Closes the rod end of an air cylinder. Datum: bore axis, z = 0 at the barrel's end, outward positive; mm.
- Barrel: 50 bore, 53 outside, 2 long lead-in; O-ring 47 x 1.5.
- Mounting face z = 40, at most 65 square; the nose keeps within 40 d11, so that a standard flange passes over it.
- Four M8 tie rods on a 46.5 square; nuts 12.4 x 28, flush with the face.
- G1/4 port on top, z = 12, 7 off centre, feeding the cavity.
- Rod 20; its flats stop at z = 68.5.
- Rod seal 32 x 10, barb 34.4; bush 25.1 x 23 overall, flange 31.6 x 3.5.
- Cushion seal 35.6 x 4.2, lifts 0.6, heel at z = 5; boss 26.6 at most ahead of its flange, reaching z = 25.4; flange 30 across, stopping at z = -1.35.
- Piston buffer, 43 across, stops at z = -1.3.
- 12 bar; 14 kN clamping when hot.
- 20,000 a year.

Everything on the axis must be concentric: barrel, cushion, bush and seal. I cast the block and turn those seats, leaving 1.2 mm of stock.

The nose reaches z = 66, which leaves the rod's flats clear. It is 39.85 mm for the first 15 mm, then steps to 38.8 and tapers, so a flange slides on easily. About 2 mm of wall remains round the seal's barb groove.

The nose leaves little face for coring, so more than 12 mm of metal stays behind the port. A gravity die in A356 can feed that section sound, which an airtight thread needs. The casting is heat treated to T6: the barrel's end is only 0.8 mm wide, so 14 kN on its 127 mm² presses the seat with 110 MPa, more than the metal bears as cast. The flanks are scooped down to the barrel's outline to shed metal between the corners.

The spigot is 49.85 x 5 mm, with its O-ring groove starting where the barrel's lead-in ends. The cavity is bored 28, close round the boss, so that the cushion seal's heel is backed. The top is milled flat at 31.5 mm for the port's sealing ring. The draft alone would leave too little for that, 0.4 mm at the barrel's end and nothing at the mounting face, so the die adds the 1.2 mm of stock there too: the cutter takes 1.6 mm at the barrel's end and 1.2 mm at the mounting face.

CAD program (build123d, mm):

```python
"""Front cap."""

from math import radians, sqrt, tan
from build123d import *

BORE = 50
BODY_L = 249  # between the mounting faces
BASE_L = 106  # ISO 15552 L8: what the body measures beyond its stroke
STROKE = BODY_L - BASE_L
BARREL_D = 53
BARREL_LEAD = 2  # its mouth is wider than the fitted O-rings and U-cups
BREAK = 0.3  # broken edges
CAP_W = 64  # ISO 15552 E, 65 at most
CAP_L = 40
TOP_H = 31.5  # the flat top, above the axis
CAP_CORNER_R = 8
CAP_EDGE = 1.4  # what facing leaves of the cast edge's radius; the milled top keeps none
SCOOP_W = 22  # at the flank's arc; its sides open at 45 degrees
SCOOP_R = 1.5
LOBE_R = 4
DRAFT = 1.5  # outside faces, and the cores for the cavity, the nuts and the bush
TOP_DRAFT = 0.6  # of the two corners beside the top, which is milled parallel to the axis
CORE_DRAFT = 2.5  # tie rod holes, the rod seal's core and ejector marks
CAST_R = 1.5  # inside corners of cores
FRONT_STOCK = 1.2  # on all faces that are machined, the top too
MARK_D, MARK_DEPTH = 4.5, 0.3  # ejector marks
MARK_X, MARK_Y = 12.5, 27
BOLT_SQUARE = 46.5  # ISO 15552 TG
TIE_HOLE_D = 10  # cored, at its mouth
RECESS_D = 13
RECESS_DEPTH = 28
RECESS_CHAMFER = 0.4
PORT_D = 13.16
PORT_DRILL = 11.8
PORT_DEPTH, PORT_DRILL_DEPTH = 12, 14.1  # ISO 1179-1
PORT_SINK_D = 14.2
PORT_FROM_FACE = 28
PORT_OFFSET = 7
PASSAGE_D, PASSAGE_END = 10, 7  # from the port into the cavity; its full diameter ends this far above the axis
PILOT_D = 39.85  # ISO 15552 B and BA, 40 d11; the whole nose keeps within it, so that a standard flange passes
PILOT_CHAMFER = 0.5
ROOT_R = 0.5  # at the foot of the nose
SPIGOT_D, SPIGOT_L = BORE - 0.15, 5
WELL_D = 44.6  # inside the spigot: the piston's end enters it, and the buffer stops on its floor
RING_GROOVE_D, RING_GROOVE_W = 47.7, 2  # it begins where the barrel's lead-in ends
CAVITY_D = 28  # bored close round the cushion boss, so that the cushion seal's heel is backed
MOUTH_D, MOUTH_L = 32.6, 1.5
CUSHION_GROOVE_D, CUSHION_GROOVE_W = 36, 4.8
NOSE_L = 26
NOSE_D, NOSE_TAPER = 38.8, 1.5  # ahead of the step
NOSE_EDGE_R = 1
FRONT_PILOT_L = 15
ROD_SEAL_D = 32
ROD_SEAL_H, ROD_SEAL_PLAY = 10, 0.3  # the play lies between its lips and the bush
BARB_GROOVE_D = ROD_SEAL_D + 2.4
BARB_GROOVE_W = 3.15
BARB_AT = 2
BUSH_SEAT_D, BUSH_L = 25, 23
BUSH_FLANGE_H = 3.5
RIM_T = 1.2
CUP_GROOVE_W = 3.7
PISTON_LAND = 0.9
BAND_W = 5.6
BAND_GROOVE_W = BAND_W + 0.2
BUFFER_H = 3
BARREL_L = BODY_L - 2 * CAP_L
NOSE_Z = CAP_L + NOSE_L
NOSE_TIP_D = NOSE_D - 2 * (NOSE_L - FRONT_PILOT_L) * tan(radians(NOSE_TAPER))
BUSH_AT = ROD_SEAL_H + ROD_SEAL_PLAY
FRONT_FLOOR = NOSE_Z - BUSH_AT - BUSH_L
SEAL_SEAT_DEPTH = BUSH_AT + BUSH_FLANGE_H
PORT_Z = CAP_L - PORT_FROM_FACE
PORT = Location((PORT_OFFSET, TOP_H, PORT_Z), (-90, 0, 0))
CUP_GROOVE_Z = BAND_GROOVE_W / 2 + PISTON_LAND
PISTON_BODY_L = 2 * (CUP_GROOVE_Z + CUP_GROOVE_W + RIM_T)
STOP_Z = BUFFER_H - (BARREL_L - STROKE - PISTON_BODY_L) / 2  # the well's floor, from the barrel's seat
SEAT_Z = STOP_Z + MOUTH_L + CUSHION_GROOVE_W  # where the cushion seal's heel bears
CORNERS = [(x * BOLT_SQUARE / 2, y * BOLT_SQUARE / 2) for x, y in ((1, 1), (-1, 1), (-1, -1), (1, -1))]


def rise(length, angle):
    """What a face that leans by this angle gains over this length."""
    return length * tan(radians(angle))


def half_section(*points, rounded=(), radius=0):
    """A closed outline of (radius, z), to be revolved about Z, with some of its corners rounded."""
    with BuildSketch(Plane.XZ) as sketch:
        Polygon(*points, align=None)
        for corner in rounded:
            fillet(sketch.vertices().sort_by_distance((*corner, 0))[0], radius)
    return sketch.sketch


def ring_section(d1, d2, z, width):
    """The section of a groove or ring between two diameters, from z upward."""
    return half_section((d1 / 2, z), (d2 / 2, z), (d2 / 2, z + width), (d1 / 2, z + width))


def core_section(d, z, depth, draft):
    """The section of a drafted core with a rounded tip: d across at z; depth is signed."""
    tip = (d / 2 - rise(abs(depth), draft), z + depth)
    return half_section((0, z), (d / 2, z), tip, (0, z + depth), rounded=[tip], radius=CAST_R)


def rims(part, d):
    """The circular edges of this diameter."""
    return part.edges().filter_by(GeomType.CIRCLE).filter_by(lambda edge: abs(2 * edge.radius - d) < 1e-4)


def cap_outline(z):
    """The cap's section: a rounded square, scooped on three sides down to the barrel. It leans in from the barrel's side, and its top carries stock for milling."""
    lean, crown = rise(z, DRAFT), FRONT_STOCK + rise(CAP_L - z, TOP_DRAFT)
    apex = (sqrt(BARREL_D**2 - SCOOP_W**2) - SCOOP_W) / 2 - lean * sqrt(2)
    with BuildSketch() as scoop:
        Polygon((apex, 0), (CAP_W, apex - CAP_W), (CAP_W, CAP_W - apex), align=None)
        Circle(BARREL_D / 2 - lean, mode=Mode.SUBTRACT)
    with BuildSketch(Plane.XY.offset(z)) as outline:
        with Locations((0, TOP_H + crown)):
            Rectangle(CAP_W - 2 * lean, CAP_W / 2 - lean + TOP_H + crown, align=(Align.CENTER, Align.MAX))
        with PolarLocations(0, 3, start_angle=180, angular_range=270):
            add(scoop.sketch, mode=Mode.SUBTRACT)
        outward = [Vector(v) for v in outline.vertices().sort_by_distance((0, 0, 0))]
        for corners, radius in ((outward[:6], SCOOP_R + lean), (outward[6:12], LOBE_R - lean), (outward[12:], CAP_CORNER_R - lean)):
            fillet([outline.vertices().sort_by_distance(corner)[0] for corner in corners], radius)
    return outline.sketch


def cap_block(pilot_l, floor, stock):
    """The casting, but for the cores of the rod seal's and the bush's seats. The barrel seats on z = 0, the mounting face is at CAP_L, the cavity ends at floor, and the port looks along +Y."""
    with BuildPart() as block:
        loft([cap_outline(-stock), cap_outline(CAP_L + stock)], ruled=True)
        fillet(block.edges().group_by(Axis.Z)[-1], CAP_EDGE + stock)
        # Barrel spigot
        with BuildSketch(Plane.XY.offset(-stock)):
            Circle(SPIGOT_D / 2 + stock + rise(SPIGOT_L, DRAFT))
        extrude(amount=-SPIGOT_L, taper=DRAFT)
        # Nose
        foot = PILOT_D + 2 * stock + 2 * rise(pilot_l, DRAFT)
        with BuildSketch(Plane.XY.offset(CAP_L + stock)):
            Circle(foot / 2)
        extrude(amount=pilot_l, taper=DRAFT)
        fillet(rims(block, foot), CAST_R)
        # One stepped core for the well, the cushion seal's mouth and the cavity
        for d, start, end in ((WELL_D, -SPIGOT_L, STOP_Z), (MOUTH_D, STOP_Z, SEAT_Z), (CAVITY_D, SEAT_Z, floor + stock)):
            revolve(core_section(d - 2 * stock, start - stock, end - start, DRAFT), Axis.Z, mode=Mode.SUBTRACT)
        # Cored holes for the tie rods and their nuts
        with BuildSketch(Plane.XY.offset(-stock)):
            with Locations(CORNERS):
                Circle(TIE_HOLE_D / 2)
        extrude(amount=CAP_L - RECESS_DEPTH + 2 * stock, taper=CORE_DRAFT, mode=Mode.SUBTRACT)
        with BuildSketch(Plane.XY.offset(CAP_L + stock)):
            with Locations(CORNERS):
                Circle(RECESS_D / 2 - stock)
        extrude(amount=-RECESS_DEPTH, taper=DRAFT, mode=Mode.SUBTRACT)
        # Ejector marks
        with BuildSketch(Plane.XY.offset(-stock)):
            with Locations((MARK_X, MARK_Y), (-MARK_X, MARK_Y)):
                Circle(MARK_D / 2)
        extrude(amount=stock + MARK_DEPTH, taper=CORE_DRAFT, mode=Mode.SUBTRACT)
    return block.part


def front_casting():
    with BuildPart() as casting:
        add(cap_block(NOSE_L, FRONT_FLOOR - FRONT_STOCK, FRONT_STOCK))
        # Cores for the seal's seat and the bush's seat
        revolve(core_section(ROD_SEAL_D - 2 * FRONT_STOCK, NOSE_Z + FRONT_STOCK, -SEAL_SEAT_DEPTH, CORE_DRAFT), Axis.Z, mode=Mode.SUBTRACT)
        with BuildSketch(Plane.XY.offset(NOSE_Z - SEAL_SEAT_DEPTH + FRONT_STOCK)):
            Circle(BUSH_SEAT_D / 2 - FRONT_STOCK)
        extrude(amount=-BUSH_L, taper=DRAFT, mode=Mode.SUBTRACT)
    return casting.part


def turned_face(*pilot):
    """What the lathe takes off the outer end: round the pilot, whose outline is given from its end to its step, and over the mounting face."""
    top, foot = pilot[0][1], (PILOT_D / 2, CAP_L)
    return half_section((0, top + FRONT_STOCK), (0, top), *pilot, foot, (CAP_W, CAP_L), (CAP_W, top + FRONT_STOCK), rounded=[foot], radius=ROOT_R)


def machined_cap(casting, bore_end):
    """All cuts but those on the nose and the mounting face, and in the seats for the rod seal and the bush."""
    face, groove = -SPIGOT_L, STOP_Z + MOUTH_L
    with BuildPart() as cap:
        add(casting)
        # Barrel seat, spigot and its face
        revolve(half_section((CAP_W, 0), (SPIGOT_D / 2, 0), (SPIGOT_D / 2, face + BREAK), (SPIGOT_D / 2 - BREAK, face),
                             (0, face), (0, face - FRONT_STOCK), (CAP_W, face - FRONT_STOCK)), Axis.Z, mode=Mode.SUBTRACT)
        revolve(ring_section(RING_GROOVE_D, BORE, -BARREL_LEAD - RING_GROOVE_W, RING_GROOVE_W), Axis.Z, mode=Mode.SUBTRACT)
        # Well, mouth, groove for the cushion seal, and cavity
        revolve(half_section((0, face), (WELL_D / 2 + BREAK, face), (WELL_D / 2, face + BREAK), (WELL_D / 2, STOP_Z),
                             (MOUTH_D / 2 + BREAK, STOP_Z), (MOUTH_D / 2, STOP_Z + BREAK), (MOUTH_D / 2, groove),
                             (CUSHION_GROOVE_D / 2, groove), (CUSHION_GROOVE_D / 2, SEAT_Z),
                             (CAVITY_D / 2 + BREAK, SEAT_Z), (CAVITY_D / 2, SEAT_Z + BREAK), (CAVITY_D / 2, bore_end), (0, bore_end)), Axis.Z, mode=Mode.SUBTRACT)
        # Recesses for the collar nuts
        with Locations(Plane.XY.offset(CAP_L)):
            with Locations(CORNERS):
                CounterSinkHole(RECESS_D / 2, RECESS_D / 2 + RECESS_CHAMFER, RECESS_DEPTH, 90)
        # The top, milled parallel to the axis
        with Locations((0, TOP_H, CAP_L / 2)):
            Box(CAP_W, CAP_W, 2 * CAP_L, align=(Align.CENTER, Align.MIN, Align.CENTER), mode=Mode.SUBTRACT)
        # G1/4 port, drilled on into the cavity
        with Locations(PORT):
            CounterSinkHole(PORT_D / 2, PORT_SINK_D / 2, PORT_DEPTH, 90)
            Hole(PORT_DRILL / 2, PORT_DRILL_DEPTH)
            Hole(PASSAGE_D / 2, TOP_H - PASSAGE_END)
    return cap.part


step, floor = CAP_L + FRONT_PILOT_L, NOSE_Z - SEAL_SEAT_DEPTH
with BuildPart() as cap:
    add(machined_cap(front_casting(), FRONT_FLOOR))
    # Stepped nose and mounting face
    revolve(turned_face((NOSE_TIP_D / 2, NOSE_Z), (NOSE_D / 2, step), (PILOT_D / 2, step - PILOT_CHAMFER)), Axis.Z, mode=Mode.SUBTRACT)
    fillet(rims(cap, NOSE_TIP_D), NOSE_EDGE_R)
    # Seats for the rod seal and the bush, each with its lead-in
    revolve(half_section((0, NOSE_Z), (ROD_SEAL_D / 2 + BREAK, NOSE_Z), (ROD_SEAL_D / 2, NOSE_Z - BREAK), (ROD_SEAL_D / 2, floor), (BUSH_SEAT_D / 2 + BREAK, floor),
                         (BUSH_SEAT_D / 2, floor - BREAK), (BUSH_SEAT_D / 2, FRONT_FLOOR), (0, FRONT_FLOOR)), Axis.Z, mode=Mode.SUBTRACT)
    revolve(ring_section(0, BARB_GROOVE_D, NOSE_Z - BARB_AT - BARB_GROOVE_W, BARB_GROOVE_W), Axis.Z, mode=Mode.SUBTRACT)

result = cap.part
```
